The last wheel of a small greased gearbox drives a gear outside the case. z runs inward from the case's outer face.

- It is driven at 4:1 by a 10-tooth acetal pinion of module 0.5, profile shift +0.35, 12.5 mm away, at z 5.6 to 10.6.
- Bearings: 5.45 mm bores at z 0 to 2.8 and at z 13.6 to 16.6, the second closed at its end.
- Between case and outside gear lies a 6.3 mm beam with a 5.6 mm hole.
- The outside gear fills z −6.5 to −12.1. Its bore is 4.1 mm over the flats and 5.05 mm over the corners. It must sit without play and still come off for service.
- Torque is up to 0.16 N m with the motor stalled, and speed up to 185 rpm running free.
- 4,000 a year.

Torque has to get from the teeth out of the case with no joint inside to work loose, so wheel and shaft are one moulding. PA6 is tough and runs well against the acetal pinion.

Forty teeth give 4:1, with a −0.35 shift to match the pinion at 12.5 mm. The face is 4 mm wide inside the pinion's 5 mm, so end float costs no contact. Behind the teeth the wheel thins to a 1.5 mm web.

The shaft has two 5.3 mm journals without draft. Between them and out to the shoulder it tapers for release. Its square is 0.1 mm wider than the gear's bore at the shoulder, so the gear presses on tight. A screw and washer draw it home. With them undone the square still grips, and the gear is pulled off. The square stops 0.6 mm short of the gear's end, so the washer bears on the gear and leaves room for the gate mark. At stall the square sees about 16 × 160 / (π × 4.2³) = 11 MPa in shear.

A 2.9 mm bore from the inner end keeps the shaft's wall thin.

The model, in build123d:

```python
"""Output wheel. One moulding with its shaft; z runs inward from the case's outer face. The outside gear is pressed on its square, and a screw draws it to the shoulder."""

from math import acos, cos, degrees, pi, radians, sin, tan
from build123d import *

DRAFT = 0.6
LEAD_IN = 0.3
BELOW = (Align.CENTER, Align.CENTER, Align.MAX)
SIDES = (-1, 1)  # left, right
PITCH = 6.3
BRICK = 6.3  # thickness
EDGE = 4.7  # outer holes to the edge
HOLES = 11
REACH = (HOLES - 1) / 2 * PITCH  # middle hole to end hole
BEAM_END = REACH + EDGE
HUB = 7
AXLE_GEAR_HUB = 5.6
END_FLOAT = 0.2
GEAR_BORE = (4.1, 5.05)
MODULE = 0.5
OUTPUT_TEETH = 40
SHIFT = 0.35
CASE_DEPTH = 16.6
CASE_SCREW = (2.2, 6.5)
OUTPUT_FACE = 4
GEAR_RIM = 2
GEAR_WEB = 1.5
OUTPUT_Z = 6
JOURNAL = 5.3
OUTPUT_HUB_Z, LID_BEARING_Z = 3, 13.6
SHAFT_BORE, SQUARE_GRIP = 2.9, 0.1  # the shaft is hollow; at its shoulder, its drafted square is so much wider than the outside gear's bore
SQUARE_SHORT = 0.6  # the square ends so far under the washer, which leaves room for the gate's vestige


def polar(r, angle, about=(0, 0)):
    return (about[0] + r * cos(radians(angle)), about[1] + r * sin(radians(angle)))


def level(z):
    return Plane.XY.offset(z)


def drafted(r, length):
    """A radius after that length of draft."""
    return r + length * tan(radians(DRAFT))


HUB_Y = BEAM_END + BRICK + END_FLOAT


def gear_outline(module, teeth, shift=0.0):
    """Involute teeth of 20 degrees, thinned for moulding, and topped where a shift would point them; one lies along +x."""
    pressure, pitch_r = radians(20), module * teeth / 2
    base, tip, root = pitch_r * cos(pressure), pitch_r + module * min(1 + shift, 1.3), pitch_r - module * (1.25 - shift)
    thickness = module * (pi / 2 + 2 * shift * tan(pressure) - 0.08)

    def half_angle(r):
        roll = acos(base / max(r, base))
        return degrees(thickness / 2 / pitch_r + tan(pressure) - pressure - tan(roll) + roll)

    start = base if base > root + 0.1 * module else root
    radii, step = (start, (start + tip) / 2, tip), 360 / teeth
    with BuildSketch() as outline:
        with BuildLine():
            for k in range(teeth):
                rising, falling = ([polar(r, k * step + way * half_angle(r)) for r in radii] for way in SIDES)
                ThreePointArc(*rising)
                Line(rising[-1], falling[-1])
                ThreePointArc(*falling[::-1])
                floor = [polar(root, k * step + half_angle(start)), polar(root, (k + 1) * step - half_angle(start))]
                Polyline(*([falling[0], *floor, polar(start, (k + 1) * step - half_angle(start))] if start > root else floor))
        make_face()
    return outline.sketch


def drive_square(flats, corners):
    with BuildSketch() as section:
        Circle(corners / 2)
        Rectangle(flats, flats, mode=Mode.INTERSECT)
    return section.sketch


def screw_pilot(depth):
    """The tool for the pilot hole of the 2.2 x 6.5 thread-forming screw that holds the outside gear; it goes down from z = 0."""
    r = 0.8 * CASE_SCREW[0] / 2
    with BuildPart() as tool:
        Cone(drafted(r, -depth), r, depth, align=BELOW)
        Cone(r - LEAD_IN / 2, r + LEAD_IN / 2, 2 * LEAD_IN, align=BELOW)
    return tool.part


SQUARE_SHOULDER = BEAM_END - HUB_Y
SQUARE_END = SQUARE_SHOULDER - AXLE_GEAR_HUB + SQUARE_SHORT
SHAFT_END = CASE_DEPTH - END_FLOAT


def output_bore():
    """The hollow of the output wheel's shaft, from its inner end down to the screw's pilot hole."""
    depth = SHAFT_END - SQUARE_END - CASE_SCREW[1]
    with BuildPart() as part, Locations((0, 0, SHAFT_END)):
        Cone(drafted(SHAFT_BORE / 2, -depth), SHAFT_BORE / 2, depth, align=BELOW)
    return part.part


teeth, bore, (flats, corners) = gear_outline(MODULE, OUTPUT_TEETH, -SHIFT), output_bore(), (size + SQUARE_GRIP for size in GEAR_BORE)
taper = 2 * drafted(0, SQUARE_SHOULDER - SQUARE_END - LEAD_IN)
square = [drive_square(flats - less, corners - less).moved(Pos(Z=z)) for z, less in ((SQUARE_END, LEAD_IN + taper), (SQUARE_END + LEAD_IN, taper), (SQUARE_SHOULDER, 0))]
with BuildPart() as part:
    extrude(teeth.moved(Pos(Z=OUTPUT_Z)), amount=OUTPUT_FACE)
    with BuildSketch(level(OUTPUT_Z + OUTPUT_FACE)):
        Circle(MODULE * OUTPUT_TEETH / 2 - GEAR_RIM)
    extrude(amount=GEAR_WEB - OUTPUT_FACE, mode=Mode.SUBTRACT)
    with BuildSketch(Plane.XZ):  # the shaft and hub; only the two journals are straight
        Polygon((0, SQUARE_SHOULDER), (corners / 2, SQUARE_SHOULDER), (JOURNAL / 2, LEAD_IN), (JOURNAL / 2, OUTPUT_HUB_Z),
                (drafted(HUB / 2, OUTPUT_HUB_Z - OUTPUT_Z), OUTPUT_HUB_Z), (HUB / 2, OUTPUT_Z), (drafted(JOURNAL / 2, LID_BEARING_Z - OUTPUT_Z), OUTPUT_Z),
                (JOURNAL / 2, LID_BEARING_Z), (JOURNAL / 2, SHAFT_END), (0, SHAFT_END), align=None)
    revolve(axis=Axis.Z)
    chamfer(edges().group_by(Axis.Z)[-1], LEAD_IN)
    loft(square, ruled=True)
    add(bore, mode=Mode.SUBTRACT)
    with Locations(Location((0, 0, SQUARE_END), (180, 0, 0))):
        add(screw_pilot(CASE_SCREW[1]), mode=Mode.SUBTRACT)

result = part.part
```
